We need the earth contact of a 60 A connector: a plug pin enters one end, a conductor the other.

Datum: 37 mm ahead of the rear pocket's floor, z toward the plug.
- Pin: 10 mm, tip reaching z 14.8. The other poles' contacts end at z 51, and earth must make at least 5 mm sooner.
- Front room: a bore 14.6 mm at z 0, narrowing to 13.6 at z 59.6. Ribs there take side load from z 0.4 to 34; their ends stop a shoulder about 16 mm across.
- Rear pocket: 19.3 mm bore, floor at z -37, with a key, square to the clamp (on the left, seen from the plug with the clamp up), 8.15 mm from the axis over the last 8 mm.
- Conductor: 6 to 2 AWG, entering through the floor 2.5 mm off centre, toward the connector's axis. It is clamped from the opposite side with 5 N m.
- A bonding lead with an M4 ring terminal also lands on that side, near z -32.

A plug pushes or pulls 55 N. Make 10,000 a year.

One piece has to grip a pin and hold a threaded clamp, so I turn it from brass C360 bar, then slit, mill, drill, tap and nickel plate it.

The front reaches z 59, 8 mm ahead of the other contacts. Two crossed slits, 24 mm long, make four fingers. Their land is bored 9.8 mm, so a 10 mm pin spreads each by 0.1. A groove near the tip takes a spring band. Behind the slits the 13.7 mm shank stays whole, and it passes the clamping torque to the ribs.

The 19 mm terminal has an 8.5 mm wire bore set 2.5 mm off centre, in line with the entry. That leaves 7.75 mm of wall for two M8 clamp screws. A flat 1.5 mm deep meets the pocket's key. Toward the shoulder the terminal tapers to 16 mm, which keeps metal away from the neighbouring poles. The bonding lead gets its own flat and an M4 hole at z -32.

The part in OpenSCAD (millimetres):

```openscad
// Earth sleeve.

$fn = 96;

WALL = 3;
PLAY = 0.3;
EARTH_PIN_D = 10;
PIN_L = 67;
INSERT_L = 81.5;
EARTH_SLEEVE_L = 59;
EARTH_TERMINAL_L = 37;
OVER_DRILL = -0.5;
OVER_LAND = -0.2;
OVER_RELIEF = 0.2;
OVER_GROOVE = 2;
OVER_LIP = 2.4;
OVER_TUBE = 3;
OVER_SHANK = 3.7;
OVER_SHOULDER = 6;
OVER_TERMINAL = 9;
BORE_FLOOR = INSERT_L - PIN_L - 0.5;
LAND_L = 7;
SLIT_W = 1;
SLIT_L = 24;
CLIP_W = 6;
CLIP_BACK = 9;
WIRE_BORE = 8.5;
WIRE_FLOOR = -6;
WIRE_OFFSET = 2.5;
CLAMP_D = 8;
CLAMP_Z = [-11, -21.5];
CLAMP_REACH = WIRE_OFFSET + 1.5;
FLAT_DEPTH = 1.5;  // the flat that keys the sleeve in the rear pocket
FLAT_L = 8;
BOND_D = 4;
BOND_FLAT = 8;
BOND_Z = -32;
BOND_SEAT = 4.5;
EPS = 0.01;

// A solid of revolution about z from [radius, z] corners.
module turned(points) {
    rotate_extrude() polygon(points);
}

module sleeve(pin, length, tail) {
    drill = (pin + OVER_DRILL) / 2;
    land = (pin + OVER_LAND) / 2;
    relief = (pin + OVER_RELIEF) / 2;
    groove = (pin + OVER_GROOVE) / 2;
    lip = (pin + OVER_LIP) / 2;
    tube = (pin + OVER_TUBE) / 2;
    shank = (pin + OVER_SHANK) / 2;
    shoulder = (pin + OVER_SHOULDER) / 2;
    terminal = (pin + OVER_TERMINAL) / 2;
    clip = length - CLIP_BACK;
    root = length - SLIT_L;

    difference() {
        // The terminal tapers to its shoulder, for creepage along the joint between the front room and the rear pocket
        // The front room's ribs bear on the unslit shank, which keeps the terminal screws' torque off the fingers
        turned([
            [0, -tail], [terminal, -tail], [terminal, -WALL], [shoulder, 0],
            [shank, 0], [shank, root - 1], [tube, root], [tube, clip], [groove, clip],
            [groove, clip + CLIP_W + PLAY], [lip, clip + CLIP_W + PLAY],
            [lip, length - 1], [lip - 0.4, length], [0, length]
        ]);

        // Lead-in, contact land under the pin's size, and relief
        turned([
            [0, length + EPS], [land + 0.6, length + EPS], [land + 0.6, length],
            [land, length - 1], [land, length - LAND_L], [relief, length - LAND_L - 1],
            [relief, BORE_FLOOR], [drill, BORE_FLOOR], [drill, BORE_FLOOR - 1],
            [0, BORE_FLOOR - 1 - drill * tan(20)]
        ]);
        translate([-terminal, -SLIT_W / 2, root])
            cube([2 * terminal, SLIT_W, SLIT_L + EPS]);
        translate([-SLIT_W / 2, -terminal, root])
            cube([SLIT_W, 2 * terminal, SLIT_L + EPS]);

        // Conductor bore, off centre to leave a thick wall for the screws, and the key flat
        r = WIRE_BORE / 2;
        translate([-WIRE_OFFSET, 0, 0])
            turned([
                [0, -tail - EPS], [r, -tail - EPS], [r, WIRE_FLOOR],
                [0, WIRE_FLOOR + r * tan(31)]
            ]);
        for (z = CLAMP_Z)
            translate([-CLAMP_REACH, 0, z])
                rotate([0, 90, 0])
                    cylinder(d = CLAMP_D, h = terminal + CLAMP_REACH + EPS);
        translate([-terminal, terminal - FLAT_DEPTH, -tail - EPS])
            cube([2 * terminal, WALL, FLAT_L + EPS]);
    }
}

difference() {
    sleeve(EARTH_PIN_D, EARTH_SLEEVE_L, EARTH_TERMINAL_L);

    // Flat and hole of the bonding screw
    translate([BOND_FLAT, -BOND_FLAT, BOND_Z + BOND_SEAT - EARTH_TERMINAL_L])
        cube([WALL, 2 * BOND_FLAT, EARTH_TERMINAL_L]);
    translate([0, 0, BOND_Z])
        rotate([0, 90, 0])
            cylinder(d = BOND_D, h = BOND_FLAT + EPS);
}
```
